- Job: lets a cargo hook be bolted up hard under a hollow steel beam without crushing the beam.
- Beam: box section 60 wide × 30 high, 2.5 mm wall. Datum: its top face.
- One M8 screw passes down through the beam at each place, into the hook below. Its button head is 14 mm across and bears at the datum.
- The beam's lower wall has an 8.4 mm hole; the upper wall can be opened for the bush.
- The hook carries 350 kg on two screws, so 1.7 kN each, and the load swings.
- Screw preload: allow 15 kN.
- Rain and dirt reach it.
- 60 needed each year.

Preload, not cargo, sets the size: 15 kN against 1.7 kN. A length of 14 × 2.5 mm S355 tube has 90 mm² of section, so it stands at 166 MPa, under half of yield. It can be welded to the beam round its top end; the weld is then ground flush with the beam's top face, or the screw head would sit on the bead.

The outside matches the 14 mm screw head, which then presses on the bush and not on the thin wall. The 9 mm bore clears the M8 screw.

It is sawn square to 27.5 mm. That runs from the beam's top face down to the inside of the lower wall, so the clamping force goes straight through to the hook. Sawn tube needs no other machining.

The part in build123d (millimetres):

```python
"""Keel bush. It lies along X: x = 0 is at the beam's top face, and X points down."""

import math
from collections import namedtuple
from build123d import *

KEEL = (60, 30, 2.5)
KEEL_BUSH = (14, 2.5)


def sin(degrees):
    return math.sin(math.radians(degrees))


def cos(degrees):
    return math.cos(math.radians(degrees))


def drilled(holes):
    """The room that holes take, for subtracting."""
    return [Solid.make_cylinder(h.d / 2, h.depth, Plane(Vector(h.at), z_dir=Vector(h.along))) for h in holes]


Tube = namedtuple("Tube", "section length holes mitres start", defaults=[(), (0, 0), 0])
KEEL_BUSH_TUBE = Tube(KEEL_BUSH, KEEL[1] - KEEL[2])
tube = KEEL_BUSH_TUBE

*size, wall = tube.section
with BuildPart() as piece:
    with BuildSketch(Plane.YZ.offset(tube.start - size[0])):
        if len(size) == 1:
            Circle(size[0] / 2)
            Circle(size[0] / 2 - wall, mode=Mode.SUBTRACT)
        else:
            Rectangle(*size)
            Rectangle(size[0] - 2 * wall, size[1] - 2 * wall, mode=Mode.SUBTRACT)
    extrude(amount=tube.length - tube.start + 2 * size[0])
    for at, mitre, keep in zip((tube.start, tube.length), tube.mitres, (Keep.TOP, Keep.BOTTOM)):
        split(bisect_by=Plane((at, 0, 0), z_dir=(cos(mitre), -sin(mitre), 0)), keep=keep)
    for hole in drilled(tube.holes):
        add(hole, mode=Mode.SUBTRACT)

result = piece.part
```
